Design the upper shell of a water tank that hangs under the rear of a round robot vacuum. It must hold at least 0.15 L.

Datum: robot centre, on the floor; y forward, mm. The shell closes on a flat base at height 5. The base's edge is an arc of 185 radius, curling in at the ends with 33 radius about (±135, -70) and cut off at y = -47. Two tongues, 1.5 high, stand on the base: radius 148.1 to 149.5 and 181.3 to 182.7. Above lies the robot's underside, a cone from radius 145 at height 12 to radius 155 at height 23, then flat out to 165.

Water seeps out through wicks in the base. The tank bumps into furniture when the robot turns, and owners see it from above. 60,000 a year.

The room left under the robot is a crescent, so the shell fills it: a trough in smoked ABS, 2 mm thick, moulded open side down.

Its inner wall follows the robot's cone 1 mm further out, and its top is at 22.5 mm, half a millimetre under the flat. About 13,200 mm² of mean area times 15.5 mm of depth gives 0.205 L, or 0.2 L after the fittings in the base.

The outer wall leans in by 1.5° to leave the polished mould cleanly. The upper outer edge is rounded by 4 mm, which suits knocks and wiping.

The rim fits round the base's tongues, which locate it while the two are welded. A weld needs no gasket and leaves the whole rim tight. It is ultrasonic, though, and a flat rim wouldn't weld tight, so the rim's underside has an energy director all round: a ridge 0.5 mm high and 1 mm wide, with a 90° point. The ridge melts first and spreads over the seam.

Water can only seep out if air gets in, so a 1.2 mm hole goes through the top at the rear.

The model, in FreeCAD:

```python
"""Tank top."""

import FreeCAD as App
import Part
from FreeCAD import Vector
from math import atan2, cos, degrees, radians, sin, sqrt, tan

THIN = 2.0


def lean(height, angle):
    return height * tan(radians(angle))


TANK_R, TANK_END, TANK_END_R, TANK_FRONT = 185, (135, -70), 33, -47
TANK_SEAM = 5
TANK_TOP = 22.5
FLOOR = 12
DISH_R = 145
RIDGE, BLUNT = 0.5, 0.02  # the weld ridge's height, and half the flat on its point


def profile(points):
    """A closed (r, z) outline; a third number makes the way to that point an arc of that radius."""
    edges = []
    for a, b in zip(points, [*points[1:], points[0]]):
        start, end = Vector(a[0], 0, a[1]), Vector(b[0], 0, b[1])
        if len(b) > 2:
            chord = end - start
            bulge = b[2] - sqrt(b[2] ** 2 - (chord.Length / 2) ** 2)
            out = Vector(chord.z, 0, -chord.x).normalize()
            edges.append(Part.Arc(start, (start + end) * 0.5 + out * bulge, end).toShape())
        else:
            edges.append(Part.LineSegment(start, end).toShape())
    return Part.Face(Part.Wire(edges))


def spun(points, at=(0, 0), arc=360, start=0):
    """Revolves an (r, z) profile about an upright axis."""
    section = profile(points)
    section.rotate(Vector(0, 0, 0), Vector(0, 0, 1), start)
    section.translate(Vector(*at, 0))
    return section.revolve(Vector(*at, 0), Vector(0, 0, 1), arc)


def tank_blank(inset, z0, z1, draft, rounding=0):
    """A circle whose ends curl in, cut off at the front; it narrows by the draft from z0 to z1.

    Only the part outside the dish is filled; the dish is cut from it afterwards.
    """
    narrowing = lean(abs(z1 - z0), draft)

    def section(r):
        corner = r - narrowing
        if not rounding:
            return [(0, z0), (r, z0), (corner, z1), (0, z1)]
        t = rounding * tan(radians(45 - draft / 2))
        a = radians(draft)
        return [
            (0, z0),
            (r, z0),
            (corner + t * sin(a), z1 - t * cos(a)),
            (corner - t, z1, rounding),
            (0, z1),
        ]

    centre = Vector(*TANK_END, 0).normalize() * (TANK_R - TANK_END_R)
    meet = degrees(atan2(centre.y, centre.x))
    back = spun(section(TANK_R - inset), arc=180 + 2 * meet, start=180 - meet)
    end = section(TANK_END_R - inset)
    right = spun(end, (centre.x, centre.y), 180, meet)
    left = spun(end, (-centre.x, centre.y), 180, -meet)

    front = TANK_FRONT - inset
    behind = Part.Face(Part.makePolygon([
        Vector(-200, front, z0),
        Vector(-200, front - narrowing, z1),
        Vector(-200, -200, z1),
        Vector(-200, -200, z0),
        Vector(-200, front, z0),
    ])).extrude(Vector(400, 0, 0))
    return back.multiFuse([right, left]).removeSplitter().common(behind)


def tank_body(wall):
    """The tank as a solid, or with a wall the water in it."""
    top = TANK_TOP - wall
    body = tank_blank(wall, TANK_SEAM, top, 1.5, 4 - wall)
    r, knee = DISH_R + 1 + wall, FLOOR - 0.45 * wall
    dish = spun([(0, TANK_SEAM), (r - 0.2, TANK_SEAM), (r, knee), (r + 10, knee + 11), (r + 10, 30), (0, 30)], start=90)
    return body.cut(dish)


def rim_crescent(inset, z0, z1):
    """All within the rim's edge, less an inset at z0; it narrows at 45 degrees on the way to z1."""
    r = DISH_R + 0.8 + inset
    body = tank_blank(inset, z0, z1, 45)
    return body.cut(spun([(0, z0), (r, z0), (r + RIDGE, z1), (0, z1)], start=90))


def weld_ridge():
    """The energy director, along the middle of the rim; it melts into the seam."""
    middle, tip = THIN / 2, TANK_SEAM - RIDGE
    ridge = rim_crescent(middle - RIDGE - BLUNT, TANK_SEAM, tip)
    return ridge.cut(rim_crescent(middle + BLUNT, tip, TANK_SEAM))


tank = tank_body(0).cut(tank_body(THIN))
tank = tank.fuse(weld_ridge())
tank = tank.cut(Part.makeCylinder(1.2 / 2, THIN, Vector(0, -161, TANK_TOP - THIN)))  # air inlet

result = tank.removeSplitter()
Part.show(result)
```
